Under five toy piano keys we need one part that pushes each key back and closes its contact on the circuit board.

Positions count from the middle key's contact, on the board's front face. The contacts lie at 19.9 mm pitch along x. Each is a bare pair of pads, to be bridged by a bought carbon pill, 3.5 mm across and 0.5 mm thick. Above each pair, a cross-shaped key stem 4.4 mm wide rests 5.5 mm over the board. It comes down 1.4 mm, tilting by up to 3.4°. The contact must close before that, and the stem may meet no more than 1 N. At rest the key must not rattle.

The board is 1.6 mm thick and has 1.9 mm holes at (±9.95, −2) and (±29.85, 5.5). Keep within 10 mm of the contact line and 49 mm of the middle. Volume: 100,000 a year, for indoor toys.

Spring and contact carrier can be one piece if it is rubber, so I choose pressed silicone, 40 Shore A: a strip 1 mm thick with five domes. Five loose domes would each have to be placed by hand.

A cone with a 0.5 mm web carries each dome's top. It snaps through at about 0.65 N by estimate, under the 1 N allowed. The pill hangs 1.3 mm above the pads. Domes are moulded 5.8 mm high for a room of 5.5 mm, and this 0.3 mm of preload stops the rattle. Contact then closes after 1.0 mm of the 1.4 mm available.

A groove 0.3 mm deep lets air out from under each dome, so it does not stick down.

Four tapered tails pass through the board's holes. They are pulled from behind until their 2.6 mm barbs catch, so the strip needs no glue or screws.

CAD program (CadQuery, mm):

```python
"""Key mat."""

import math
import cadquery as cq

BOARD_T = 1.6
KEY_PITCH = 19.9
KEY_X = [k * KEY_PITCH for k in range(-2, 3)]
MAT_T, DOME_H, DOME_BASE_D, DOME_TOP_D, DOME_MOUTH_D, DOME_RISE, DOME_WEB = 1, 5.5, 10.8, 4.4, 7.6, 1.1, 0.5
PILL_D, PILL_T, PILL_GAP, PRELOAD = 3.5, 0.5, 1.3, 0.3  # the domes are longer than their room by PRELOAD
MAT_TAIL_D = 1.8
MAT_TAIL_L = 7.5
MAT_BARB_D = 2.6
MAT_EAR_D = 4.6
KEY_MAT_TAILS = [(KEY_PITCH / 2, -2), (1.5 * KEY_PITCH, 5.5)]  # and their mirror images


def both(points):
    """The points and their mirror images."""
    return [(side * x, y) for x, y in points for side in (-1, 1)]


def turned(points):
    """A profile (radius, height), revolved about the Z axis."""
    return cq.Workplane("XZ").polyline(points).close().revolve(360, (0, 0, 0), (0, 1, 0))


def dome_hollow():
    """The hollow under a dome, round the boss that carries its pill, and the groove that lets its air out."""
    mouth, top, boss, roof = DOME_MOUTH_D / 2, DOME_TOP_D / 2, PILL_D / 2 + 0.1, MAT_T + DOME_RISE
    hollow = turned([(0, 0), (mouth, 0), (mouth, MAT_T), (top, roof), (boss, roof), (boss, PILL_GAP + PILL_T), (0, PILL_GAP + PILL_T)])
    vent = cq.Workplane("XY").center(0, DOME_BASE_D / 2).rect(1, DOME_BASE_D / 2).extrude(0.3)
    return hollow.union(vent)


def keymat(length, domes, tails):
    """A sheet of domes, the springs of the keys: each cone snaps through, and its pill bridges the pads."""
    mouth, top, shank = DOME_MOUTH_D / 2, DOME_TOP_D / 2, MAT_TAIL_D / 2
    slope = math.atan2(DOME_RISE, mouth - top)
    dome = turned([
        (0, MAT_T),
        (mouth + DOME_WEB / math.sin(slope), MAT_T),
        (top, MAT_T + DOME_RISE + DOME_WEB / math.cos(slope)),
        (top, DOME_H + PRELOAD),
        (0, DOME_H + PRELOAD),
    ])
    tail = turned([
        (0, 0),
        (0, -MAT_TAIL_L),
        (0.5, -MAT_TAIL_L),
        (0.6, -BOARD_T - 2.5),
        (MAT_BARB_D / 2, -BOARD_T),
        (shank, -BOARD_T),
        (shank, 0),
    ])
    hollow = dome_hollow()

    ears = cq.Workplane("XY").pushPoints(tails).circle(MAT_EAR_D / 2).extrude(MAT_T)
    mat = cq.Workplane("XY").slot2D(length, DOME_BASE_D).extrude(MAT_T).union(ears)
    for x in domes:
        mat = mat.union(dome.translate((x, 0, 0))).cut(hollow.translate((x, 0, 0)))
    for x, y in tails:
        mat = mat.union(tail.translate((x, y, 0)))
    return mat


result = keymat(4 * KEY_PITCH + DOME_BASE_D, KEY_X, both(KEY_MAT_TAILS))
```
